This part joins the handle of an egg lifter to its two rails and splits the air supply in two. 2,000 a year.

Datum: the rails' top faces, x 0 midway.

Below, rails run across at y −112 and 82. Each has M4 threads at x 0 and ±14.5, and a 3 mm dowel at x 7, 3.5 proud.

Above, the handle's front foot is centred at y −71. It has a 17 mm air spigot, 4 long, sealed by a 17 × 1.5 O-ring, and takes M4 screws at x ±15. The rear foot has M4 screws at x ±15, y 99, and ends at y 121. The screws reach 5 mm below the feet and will be undone for service.

Two brass hose stubs leave sideways at y −71, z 7, with collars at x ±18 and roots 7.5 across, 7 long. Epoxy fixes and seals them.

The top may be up to 22 mm above the rails. Lifting puts 75 N through it. Wet use, 0.9 m drop.

Air passages, screw legs and a beam in one piece call for a moulding; polycarbonate gives it toughness for the drop.

The body is an inverted channel, 39 mm wide and 6.5 deep, with a 2.5 mm roof and sides of 2.3 to 2.4 mm. Half the load, 37 N, acts 41 mm from the front foot: 1.5 N m, or about 30 MPa on the bare channel.

Its top is 19 mm above the rails. Three legs reach down to each rail, joined by ribs, and M4 screws pass right through them. Small bosses drop over the dowels.

Under the front foot is a well, 22 mm across outside and 16 deep inside, with an O-ring groove around its mouth. A boss on each side takes a stub in a plain hole, which a side core forms.

Service screws would wear threads cut in plastic, so the four places under the feet are bossed holes, 5 mm across, for M4 brass inserts 6 mm long, whose wider knurls melt into the wall. Behind the rear screws the plan narrows to 26 mm.

The model, in CadQuery:

```python
"""Spine. An inverted channel; z = 0 is its top face."""

from math import radians, tan
import cadquery as cq

DRAFT = 1  # outer faces of mouldings
CORE_DRAFT = 0.55  # long cores
RAIL_W = 17
RAIL_H = 12
RAIL_Z = 67
RAIL_TOP = RAIL_Z + RAIL_H
FRONT_Y, REAR_Y = -112, 82
DATUM_X = 7
DATUM_HOLE, DATUM_LEAD, DATUM_BOSS_D = 3.2, 0.6, 6.4
M4_CLEAR = 4.3
INSERT_D, INSERT_L = 5, 6  # diameter of the hole, and length of the insert, whose wider knurl melts into the wall
GLAND_H = 1.15
GLAND_W = 2
HOSE_BORE = 6
STUB_ROOT_D = 7.5
STUB_ROOT_L = 7
SPINE_Z, SPINE_W, SPINE_H, SPINE_WALL, SPINE_R = 98, 39, 6.5, 2.5, 5
SPINE_FRONT, SPINE_REAR, SPINE_TAIL_Y, SPINE_TAIL_W = FRONT_Y - SPINE_R, 121, 104, 26
SPINE_PARTING = -1.2
SPINE_SCREW_X, SPINE_BOSS_D, SPINE_RIB = (-14.5, 0, 14.5), 9.2, 1.8
POST_Y, REAR_FOOT_Y = -71, 99
FOOT_SCREW_X = 15
INSERT_BOSS_D = 10.6
WELL_D, WELL_BORE, WELL_H = 22, 17, 18.5
FEED_DROP, FEED_X, FEED_BOSS_D = 12, 18, 11.6


def lean(length, angle=DRAFT):
    """What a drafted face gains over its length."""
    return length * tan(radians(angle))


def discs(diameter, places, plane="XY", z=0):
    """A sketch of equal circles."""
    return cq.Workplane(plane).workplane(offset=z).pushPoints(places).circle(diameter / 2)


def spine_plan(z, inset=0):
    """Outline of the spine, which narrows behind the rear foot's screws."""
    half = [(SPINE_W / 2 - inset, SPINE_FRONT + inset), (SPINE_W / 2 - inset, SPINE_TAIL_Y - inset / 5), (SPINE_TAIL_W / 2 - 0.7 * inset, SPINE_REAR - inset)]
    corners = half + [(-x, y) for x, y in reversed(half)]
    sketch = cq.Sketch().polygon(corners + corners[:1]).vertices().fillet(SPINE_R - inset).reset()
    return cq.Workplane("XY").workplane(offset=z).placeSketch(sketch)


def spine_well():
    return discs(WELL_BORE + 0.3, [(0, POST_Y)]).extrude(SPINE_WALL - WELL_H, taper=CORE_DRAFT)


def spine_feed(side):
    """The seat of a hose stub, and the way from it into the well."""
    mouth = [(POST_Y, -FEED_DROP)]
    seat = discs(STUB_ROOT_D + 0.25, mouth, "YZ", side * FEED_X).extrude(-side * (STUB_ROOT_L + 0.3), taper=CORE_DRAFT)
    bore = discs(HOSE_BORE, mouth, "YZ", side * FEED_X).extrude(-side * (FEED_X - 2), taper=DRAFT)
    return seat.union(bore)


legs = [(x, y) for x in SPINE_SCREW_X for y in (FRONT_Y, REAR_Y)]
inserts = [(x, y) for y in (POST_Y, REAR_FOOT_Y) for x in (-FOOT_SCREW_X, FOOT_SCREW_X)]
dowels = [(DATUM_X, y) for y in (FRONT_Y, REAR_Y)]
under, height, well = -SPINE_WALL, SPINE_Z - RAIL_TOP, [(0, POST_Y)]

spine = (
    spine_plan(SPINE_PARTING).extrude(-SPINE_H - SPINE_PARTING, taper=DRAFT)
    .union(spine_plan(SPINE_PARTING).extrude(-SPINE_PARTING, taper=30))
    .cut(spine_plan(-SPINE_H, SPINE_WALL - lean(SPINE_H)).extrude(SPINE_H - SPINE_WALL, taper=DRAFT))
)

# three legs on each rail, with ribs between them and across the rail
spine = spine.union(discs(SPINE_BOSS_D, legs, z=under).extrude(SPINE_WALL - height, taper=CORE_DRAFT))
ribs = [
    ([(0, y) for y in (FRONT_Y, REAR_Y)], 2 * SPINE_SCREW_X[-1], SPINE_RIB),
    ([(x, REAR_Y) for x in SPINE_SCREW_X], SPINE_RIB, RAIL_W - 1),
    ([(x, FRONT_Y + RAIL_W / 4) for x in SPINE_SCREW_X], SPINE_RIB, RAIL_W / 2 - 1),
]
for places, width, depth in ribs:
    spine = spine.union(
        cq.Workplane("XY").workplane(offset=under)
        .pushPoints(places)
        .rect(width, depth)
        .extrude(SPINE_WALL - height, taper=CORE_DRAFT)
    )

# the well under the front post, with a boss to each side for the hose stubs
spine = spine.union(discs(WELL_D, well, z=under).extrude(SPINE_WALL - WELL_H, taper=DRAFT))
feed_r = FEED_BOSS_D / 2
feed_top = feed_r + lean(FEED_DROP - SPINE_WALL)
spine = spine.union(
    cq.Workplane("YZ")
    .moveTo(POST_Y - feed_r, -FEED_DROP)
    .threePointArc((POST_Y, -FEED_DROP - feed_r), (POST_Y + feed_r, -FEED_DROP))
    .lineTo(POST_Y + feed_top, -SPINE_WALL)
    .lineTo(POST_Y - feed_top, -SPINE_WALL)
    .close()
    .extrude(FEED_X, both=True)
)

# bosses for the inserts and for the rails' dowels
spine = (
    spine.union(discs(INSERT_BOSS_D, inserts, z=SPINE_PARTING).extrude(-SPINE_PARTING, taper=30))
    .union(discs(INSERT_BOSS_D, inserts[:2], z=SPINE_PARTING).extrude(-SPINE_H - SPINE_PARTING, taper=DRAFT))
    .union(discs(INSERT_BOSS_D, inserts[2:], z=SPINE_PARTING).extrude(-SPINE_WALL - INSERT_L - SPINE_PARTING, taper=DRAFT))
    .union(discs(DATUM_BOSS_D, dowels, z=under).extrude(SPINE_WALL - height, taper=CORE_DRAFT))
)

# holes; those of the legs are narrowest under the screws' heads
spine = (
    spine.cut(discs(M4_CLEAR, legs).extrude(-height, taper=-CORE_DRAFT))
    .cut(discs(DATUM_HOLE + 0.1, dowels, z=-height).extrude(height - SPINE_WALL, taper=CORE_DRAFT))
    .cut(discs(DATUM_HOLE + 0.1 + DATUM_LEAD, dowels, z=-height).extrude(DATUM_LEAD, taper=30))
    .cut(discs(INSERT_D + 0.04, inserts).extrude(-INSERT_L - 1, taper=CORE_DRAFT))
    .cut(discs(WELL_BORE + 2 * GLAND_W, well).extrude(-GLAND_H))
)
for room in (spine_well(), spine_feed(1), spine_feed(-1)):
    spine = spine.cut(room)

result = spine
```
